A compound gear is needed for the last reduction but one in a micro servo; it turns loose on a fixed 1.0 mm pin and drives the output wheel. Its underside rests on another gear's 3.1 mm pinion, taken as zero height. Both mates share an axis 6.0 mm away. The driver has 12 teeth of module 0.25, shifted out by 0.15 modules, and spans -0.3 to 2.15 mm. The output wheel has 30 teeth of module 0.3, shifted in by 0.15 modules, and spans 2.3 to 6.4 mm. A wheel also passes 0.3 mm below. The case stops the gear at 6.55 mm. With the output blocked it carries 55 mN m, and its teeth push the output wheel with 33 N. Grease is provided. Quantity: 300,000 yearly.

The 33 N on the output wheel decides this gear. The 10-tooth pinion runs the full 4.1 mm of that wheel, and I estimate 57 MPa at its roots at stall. Acetal yields at 65 MPa, so it should hold, but the margin is thin and needs a test. The pinion's roots are full radii, and 0.7 mm of material stays between them and the 1.04 mm bore.

The wheel has 36 teeth and is 2.0 mm thick, since its teeth carry 55 / 4.5 = 12 N. Solid, it would be a thick disc that shrinks unevenly, so the upper face is dished to a 1.0 mm web between hub and rim.

The whole gear is one moulding, 6.4 mm high, with 0.15 mm of end float. Three gates in a ring are sunk 0.2 mm in the underside, because another wheel passes just below.

The part in CadQuery (millimetres):

```python
"""Gear 3."""

from math import acos, cos, degrees, pi, radians, sin, tan
import cadquery as cq

ROOT_R = 0.25
LEAD_IN = 0.3
MESHES = [(0.2, 9, 47), (0.2, 13, 47), (0.25, 12, 36), (0.3, 10, 30)]
SHIFTS = [0.4, 0.2, 0.15, 0.15]  # each pinion is shifted out and its wheel in, until their teeth are equally strong
TIP_DIAMETERS = [(2.35, 9.6), (3.1, 9.65), (3.5, 9.35), (3.65, 9.4)]  # the moulded pinions keep a rim of 1.2 tooth depths round their bores
PRESSURE_ANGLE, TIP_CLEARANCE, BACKLASH = 20, 0.22, 0.03  # the clearance is in modules
PINION, WHEEL = 0, 1
CENTRES = [m * (small + large) / 2 for m, small, large in MESHES]
WHEEL_FACES = [0.8, 1.0, 2.0, 4.1]
END_FLOAT, SLIP = 0.15, 0.1
RUNNING_PLAY = 0.04  # bores are moulded on ground core pins
GEAR_1_Z = 16.0
GEAR_2_Z = GEAR_1_Z + WHEEL_FACES[0] + 2 * END_FLOAT  # the wheels pass each other by twice the end float
GEAR_3_Z = GEAR_2_Z + WHEEL_FACES[1] + 2 * END_FLOAT
OUTPUT_Z = GEAR_3_Z + WHEEL_FACES[2] + 2 * END_FLOAT
STACK_TOP = OUTPUT_Z + WHEEL_FACES[3]
WEB = 1.0
WEB_HUB_D = 4.0
WEB_RIM_D = 6.8
GEAR_GATES, GEAR_GATE_R, GEAR_DIMPLE_D, GEAR_DIMPLE_H = 3, 2.4, 1.3, 0.2  # gates in a ring, sunk in each gear's underside so that their stubs clear what lies below
PIN_D = 1.0


def polar(radius, angle):
    return radius * cos(radians(angle)), radius * sin(radians(angle))


def tip_radius(mesh, gear):
    return TIP_DIAMETERS[mesh][gear] / 2


def root_radius(mesh, gear):
    return CENTRES[mesh] - tip_radius(mesh, 1 - gear) - TIP_CLEARANCE * MESHES[mesh][0]


def gear_outline(mesh, gear, z=0):
    """Involute spur teeth of a mesh's PINION or WHEEL, the first on +x; each root is one full radius."""
    module, teeth, shift = MESHES[mesh][0], MESHES[mesh][1 + gear], SHIFTS[mesh] * (1 if gear == PINION else -1)
    alpha, pitch = radians(PRESSURE_ANGLE), 360 / teeth
    base, root, tip = module * teeth / 2 * cos(alpha), root_radius(mesh, gear), tip_radius(mesh, gear)
    at_base = (pi / 2 + 2 * shift * tan(alpha) - BACKLASH / module / 2) / teeth + tan(alpha) - alpha

    def half_tooth(r):
        return at_base - tan(acos(base / r)) + acos(base / r)

    start = max(base, root)
    for _ in range(10):  # the flank starts where the root's radius runs into it
        half_gap = pi / teeth - half_tooth(start)
        slant = half_gap + acos(base / start)
        start = max(base, (root + start * sin(half_gap) * (1 - sin(slant)) / cos(slant)) / cos(half_gap))
    flank = [(r, degrees(half_tooth(r))) for r in (start + (tip - start) * t for t in (0, 0.1, 0.35, 0.65, 1))]
    foot, crest = flank[0][1], flank[-1][1]
    outline = cq.Workplane("XY", origin=(0, 0, z)).moveTo(*polar(start, -foot))
    for a in (k * pitch for k in range(teeth)):
        outline = (
            outline
            .spline([polar(r, a - half) for r, half in flank[1:]], includeCurrent=True)
            .threePointArc(polar(tip, a), polar(tip, a + crest))
            .spline([polar(r, a + half) for r, half in flank[-2::-1]], includeCurrent=True)
            .threePointArc(polar(root, a + pitch / 2), polar(start, a + pitch - foot))
        )
    return outline.close()


def tooth_bevel(root, tip, z):
    """The ring that is turned off the upper ends of teeth, so that their mates slide down into mesh."""
    inner, outer = root - SLIP / 2, tip + SLIP / 2
    return (
        cq.Workplane("XZ")
        .polyline([(inner, z), (outer, z - LEAD_IN), (outer, z)])
        .close()
        .revolve(360, (0, 0), (0, 1))
    )


mesh = 2
height = STACK_TOP - GEAR_3_Z
shaft = PIN_D
mouth_angle = 90

face = WHEEL_FACES[mesh]
draft = (face - WEB) * tan(radians(10))
dish = (
    cq.Workplane("XZ")
    .polyline([
        (WEB_HUB_D / 2, face),
        (WEB_RIM_D / 2, face),
        (WEB_RIM_D / 2 - draft, WEB),
        (WEB_HUB_D / 2 + draft, WEB),
    ])
    .close()
    .revolve(360, (0, 0), (0, 1))
    .faces("<Z")
    .edges()
    .fillet(ROOT_R)
)
dimples = (
    cq.Workplane("XY")
    .polarArray(GEAR_GATE_R, 0, 360, GEAR_GATES)
    .circle(GEAR_DIMPLE_D / 2)
    .extrude(GEAR_DIMPLE_H)
)
pinion = (
    gear_outline(mesh + 1, PINION, face)
    .extrude(height - face)
    .cut(tooth_bevel(root_radius(mesh + 1, PINION), tip_radius(mesh + 1, PINION), height))
)

bore = shaft + RUNNING_PLAY
gear = (
    gear_outline(mesh, WHEEL)
    .extrude(face)
    .cut(dish)
    .cut(dimples)
    .union(pinion)
    .faces("<Z")
    .workplane(origin=(0, 0, 0))
    .cskHole(bore, bore + 2 * LEAD_IN * tan(radians(mouth_angle / 2)), mouth_angle)
)

result = gear
```
